Job: close the drive end of a servo motor, hold its front bearing in place, and carry the oil seal that keeps gear grease out of the winding.

Datum is the motor's mounting face; depths run into the motor, negative ones out of it.

- Bracket: an 88 mm recess down to a flat seat at depth 3, then a 62 mm bearing bore with a 0.5 chamfer at its mouth. Three M4 threads on a 76 circle, 7 deep, open in the seat.
- Bearing: 62 outside; its outer ring starts at depth 4 and is pushed outwards with 90 N by a spring.
- Seal: 30 x 47 x 7, from -5 to 2, concentric with the bearing within 0.05.
- A clip on the shaft, 39 across, turns between 2.5 and 4.
- Room in front: 90 across, out to -7.
- Outside: water from hosing or a short dip 1 m deep (the motor is rated IP67), and grease if the reducer's own seal leaks; up to about 100 °C.
- 3,000 a year.

A flat, ribbed disc with one small nose suits die casting in A380, and only the fits and screw holes are machined afterwards.

The disc is 87 across. A 61.93 spigot enters the bearing bore by 1 mm and presses on the outer ring with a face about 3 mm wide. Its play of 0.07 lets the seal sit at most 0.035 off the bearing's axis. The bore's 0.5 chamfer and the spigot's own of 0.3 leave only 0.2 mm that guides, so neither chamfer may come out larger.

The seal goes in from the inside, into a 47 mm bore, and stops on a 43 mm lip. The nose round it reaches to -6.5, inside the room given. Behind the seal the bore opens to 54, clear of the turning clip.

The flat joint on the bracket would let water and grease past if it were left dry. A closed bead of liquid gasket seals it, laid on the seat between the bearing bore and the three screw holes, where the face is 4 mm wide.

The disc is 6 mm thick. Six pockets, 3 deep, bring about a third of it down to 3 mm with ribs between, against sinks. Three more pockets of the same depth seat the M4 screws. On both sides of each screw the full 6 mm stay, about 11 mm wide, and can sink or hold pores; saw the first castings through there and look.

CAD program (CadQuery, mm):

```python
"""Bearing cover."""

import cadquery as cq

LEAD_IN = 0.5
CLEARANCE = {3: 3.4, 4: 4.5, 5: 5.5, 8: 9}
HEAD_D = {3: 5.5, 4: 7, 5: 8.5, 8: 13}  # ISO 4762
DIE_STOCK = 0.6  # on the machined faces of a die casting
DRIVE_BEARING = (30, 62, 16)  # 6206
MOTOR_SEAL = (30, 47, 7)
MOTOR_PILOT_H = 3
DRIVE_BEARING_AT = 4
FRONT_HUB_BORE = 55
COVER_D, COVER_SEAT_AT, COVER_PCD, COVER_NOSE_AT, COVER_PLAY = 87, 3, 76, -6.5, 0.07
COVER_POCKET_DEPTH = 3
COVER_LIP_D = 43
MOTOR_SEAL_AT = -5


def turned(outside, bore):
    """A turned shape about z, from the (diameter, z) corners of its outside and its bore."""
    corners = [(d / 2, z) for d, z in outside + bore[::-1]]
    return cq.Workplane("XZ").polyline(corners).close().revolve(360, (0, 0), (0, 1))


def die_core(outline, depth, taper, radius=0.8):
    """The steel that makes a drafted pocket: it enters at the outline, and its end is rounded."""
    return outline.extrude(depth, taper=taper).faces(">Z").edges().fillet(radius)


SPIGOT_D = DRIVE_BEARING[1] - COVER_PLAY
COVER_SPIGOT = [
    (COVER_D + 2, COVER_SEAT_AT),
    (SPIGOT_D, COVER_SEAT_AT),
    (SPIGOT_D, DRIVE_BEARING_AT - 0.3),
    (SPIGOT_D - 2 * 0.3, DRIVE_BEARING_AT),
]
COVER_BORE = [
    (COVER_LIP_D, MOTOR_SEAL_AT),
    (MOTOR_SEAL[1], MOTOR_SEAL_AT),
    (MOTOR_SEAL[1], COVER_SEAT_AT - LEAD_IN),
    (MOTOR_SEAL[1] + 2 * LEAD_IN, COVER_SEAT_AT),
    (FRONT_HUB_BORE - 1, COVER_SEAT_AT),
    (FRONT_HUB_BORE, DRIVE_BEARING_AT),
]


def bearing_cover_casting():
    """It clamps the drive-end bearing and holds the oil seal"""
    s = DIE_STOCK
    casting = turned(
        [
            (54, COVER_NOSE_AT),
            (55, -MOTOR_PILOT_H),
            (COVER_D - 0.4, -MOTOR_PILOT_H),
            (COVER_D, COVER_SEAT_AT + s),
            (DRIVE_BEARING[1] + 3 * s, COVER_SEAT_AT + s),
            (DRIVE_BEARING[1] + 2 * s, DRIVE_BEARING_AT + s),
        ],
        [
            (COVER_LIP_D - 3 * s, COVER_NOSE_AT),
            (COVER_LIP_D - 2 * s, MOTOR_SEAL_AT + s),
            (MOTOR_SEAL[1] - 3 * s, MOTOR_SEAL_AT + s),
            (MOTOR_SEAL[1] - 1.5 * s, DRIVE_BEARING_AT + s),
        ],
    )

    face = cq.Workplane("XY", origin=(0, 0, -MOTOR_PILOT_H))
    pocket = (
        cq.Sketch()
        .polygon([(29, -8.5), (39, -12), (39, 12), (29, 8.5), (29, -8.5)])
        .vertices()
        .fillet(2.5)
        .reset()
    )
    core = die_core(face.placeSketch(pocket), COVER_POCKET_DEPTH, 5, 0.5)
    for k in range(9):
        if k % 3:
            casting = casting.cut(core.rotate((0, 0, 0), (0, 0, 1), 90 + 40 * k))

    heads = cq.Workplane("XY", origin=(0, 0, -MOTOR_PILOT_H)).polarArray(COVER_PCD / 2, 90, 360, 3).circle(HEAD_D[4] / 2 + 0.7)
    return casting.cut(die_core(heads, COVER_POCKET_DEPTH, 5, 0.5))


machined = turned(
    [(COVER_D + 2, COVER_NOSE_AT - 1), *COVER_SPIGOT],
    [(COVER_LIP_D, COVER_NOSE_AT - 1), *COVER_BORE],
)

cover = (
    bearing_cover_casting()
    .intersect(machined)
    .copyWorkplane(cq.Workplane("XY", origin=(0, 0, DRIVE_BEARING_AT)))
    .polarArray(COVER_PCD / 2, 90, 360, 3)
    .hole(CLEARANCE[4])
)

result = cover
```
